Between a fibre feeder's nip and its outlet tube, a 0.5 mm carbon strand pushed with up to 29 N has to be kept from buckling. Distances run from the nip along the strand: at 0, the axis of the 14 mm drive tyre lies 6.8 mm to one side of the strand and that of the 10 mm pinch bearing 5.2 mm to the other; the housing has a 2.1 mm bore from 6 to 15 mm and an M5 thread from 15 to 21 mm; a screwed-in fitting with a 2.5 mm bore ends at 17 mm, and stops a tube of 1 mm bore at 22 mm. The part must come out once that fitting is unscrewed, works in dry air at 50 °C, and is needed 600 times a year.

Everything lies on one axis, so this is a turned part. Carbon strand is abrasive and would soon wear a thin plastic mouth; stainless steel 303 cuts freely enough for a 1 mm bore 18 mm long.

The bore matches the tube's, and the tail runs to 22 mm, where the tube begins, so the strand is led all the way. The tip starts 4 mm from the nip. There its 1.7 mm nose clears the tyre by 0.2 mm; 1 mm nearer it would rub. A 1.4 mm mouth catches the strand's end.

The 2.0 mm stem slides in the housing's bore with 0.05 mm on each side, and the 2.4 mm tail fits inside the fitting. A collar 4 mm across and 1.9 mm thick sits in the 2 mm gap between the thread's floor and the fitting. It holds the guide both ways without a fastener, and unscrewing the fitting frees it.

The model, in FreeCAD:

```python
"""Fibre guide."""

import FreeCAD as App
import Part
from FreeCAD import Vector

FITTING_DEPTH = 6
STRAND_BORE = 2.1
FIBRE_WAY = 1
FEEDER = 42
GUIDE_TIP, GUIDE_COLLAR, FITTING_STUD = 4, 4, 4  # a close guide leads the fibre from just behind the nip to its tube


def turned(profile):
    """Revolves a half section of (diameter, z) points about z."""
    points = [Vector(d / 2, 0, z) for d, z in profile]
    face = Part.Face(Part.makePolygon(points + points[:1]))
    return face.revolve(Vector(0, 0, 0), Vector(0, 0, 1), 360)


stem, tail, end = STRAND_BORE - 0.1, 2.4, FEEDER / 2 + 1
collar = FEEDER / 2 - FITTING_DEPTH, FEEDER / 2 - FITTING_STUD - 0.1  # it is shut in under the outlet's fitting

result = turned([(FIBRE_WAY + 0.4, GUIDE_TIP), (stem - 0.3, GUIDE_TIP), (stem, GUIDE_TIP + 1), (stem, collar[0]), *[(GUIDE_COLLAR, z) for z in collar],
                 (tail, collar[1]), (tail, end), (FIBRE_WAY, end), (FIBRE_WAY, GUIDE_TIP + 0.2)])
Part.show(result)
```
